Power transistors on a circuit board heat up inside a sealed boat motor. Their heat must cross to a cast aluminium seat that is cooled by the water.

- Seat: flat, 72.5 × 15.5 mm with rounded corners.
- The board is screwed to fixed posts, which leave a gap of 1.2 mm over the seat.
- Heat: up to 20 W, with no more than 10 K lost across the gap.
- Bare copper on the board must not touch the casting.
- The part must stay put while the board is lowered onto it from the front.
- One per motor, 4,000 a year.

Grease cannot bridge 1.2 mm reliably, and a metal shim would short the board. I choose a ceramic-filled silicone gap pad with 3 W/mK, which insulates and gives way to uneven solder.

At 72 × 15 mm it covers the seat with a small margin for placing. If the board's copper spreads the heat evenly, the resistance across 1.2 mm is 0.0012 / (3 × 0.00108) = 0.37 K/W, so 20 W costs about 7.4 K. The sheet is 1.5 mm thick and is squeezed by 20% when the board meets its posts, which keeps both faces in contact without bending the board much.

It is self-adhesive on one side and sticks to the seat before the board goes in. The shape is a plain rectangle with 3 mm corners, cut with a steel-rule die, which is cheap at this volume.

The model, in CadQuery:

```python
"""Thermal pad."""

import cadquery as cq

PAD_T = 1.5
PAD_SIZE = (72, 15)

result = (
    cq.Workplane("XY")
    .rect(*PAD_SIZE)
    .extrude(PAD_T)
    .edges("|Z")
    .fillet(3)
)
```
